- One sheet of a motor's stator core, which is about 12 mm high and carries 24 coils, one to a tooth.
- 51,000 sheets a year, for 1,500 cores.
- Inside, from the axis: an aluminium tube 35.95 mm in diameter, with a round keyway 3 mm across, centred 18.7 out on +y. The core is bonded to it.
- Outside: 28 magnets turn round the core, their inner faces at radius 27.0. Bearings and magnets need a running gap of about a third of a millimetre.
- Coils: 48 turns of wire, 0.35 mm over the enamel, laid in from outside by a flyer over 0.15 mm of insulation.
- The field alternates at up to 124 Hz.
- Peak torque on the whole core is 1.2 N·m, or 0.035 N·m a sheet. Winding up to 100 °C.

With 51,000 a year a progressive die pays, and every sheet comes out alike. At 124 Hz, 0.35 mm M270-35A is thin enough; 34 sheets make 11.9 mm.

The outside is 53.3 mm, which leaves 0.35 to the magnets. The teeth are 2.4 mm wide with parallel sides, so the flux meets the same section from root to neck and the slot widens outward for the wire. Behind the slots stands a 2 mm yoke.

Each slot opens through a 1.6 mm mouth. With 0.15 of insulation on both sides 1.3 remains, ample for a 0.35 mm wire, while the tooth tips still spread over the magnets. Slot corners have 0.3 mm radii, which the powder coat covers better than sharp ones.

The 36 mm bore slides on the tube with 0.05 for adhesive. A round nose, 2.9 across, stands 0.75 into the bore. It clocks the core; the bond over the whole bore carries most of the torque.

The model, in FreeCAD:

```python
"""Lamination."""

import math

import FreeCAD as App
import Part
from FreeCAD import Vector

SLOTS = 24
CORE_D, CORE_BORE = 53.3, 36
SHEET = 0.35
TOOTH_W, TOOTH_ROOT, TOOTH_NECK = 2.4, 20, 25.7
SLOT_MOUTH, SLOT_LIP, SLOT_R = 1.6, 26.05, 0.3
KEY_D, KEY_AT, KEY_ANGLE, KEY_PLAY = 3, 18.7, 90, 0.1  # a round-nosed key in the bore
TOOTH_PITCH = 360 / SLOTS

Z = Vector(0, 0, 1)


def polar(r, angle):
    return r * math.cos(math.radians(angle)), r * math.sin(math.radians(angle))


def slot_corners():
    """The stator slot that lies on +x: its corners (x, y), out through its mouth."""
    turn = App.Rotation(Z, -TOOTH_PITCH / 2)
    flank = [turn.multVec(Vector(u, TOOTH_W / 2, 0)) for u in (TOOTH_ROOT, TOOTH_NECK)]
    side = [(p.x, p.y) for p in flank] + [(SLOT_LIP, -SLOT_MOUTH / 2), (CORE_D / 2 + 0.5, -SLOT_MOUTH / 2)]
    return side + [(x, -y) for x, y in reversed(side)]


def slot_pattern():
    points = [Vector(x, y, 0) for x, y in slot_corners()]
    slot = Part.Face(Part.makePolygon(points + points[:1])).extrude(Vector(0, 0, SHEET))
    upright = [e for e in slot.Edges if e.BoundBox.ZLength > SHEET / 2]
    slot = slot.makeFillet(SLOT_R, upright)
    return [slot.rotated(Vector(0, 0, 0), Z, i * TOOTH_PITCH) for i in range(SLOTS)]


# The bore's seam is turned to the key, which removes it
bore = Part.makeCylinder(CORE_BORE / 2, SHEET).rotated(Vector(0, 0, 0), Z, KEY_ANGLE)
key = Part.makeCylinder((KEY_D - KEY_PLAY) / 2, SHEET, Vector(*polar(KEY_AT, KEY_ANGLE), 0))

lamination = Part.makeCylinder(CORE_D / 2, SHEET)
lamination = lamination.cut(slot_pattern())
lamination = lamination.cut(bore.cut(key))

result = lamination.removeSplitter()
Part.show(result)
```
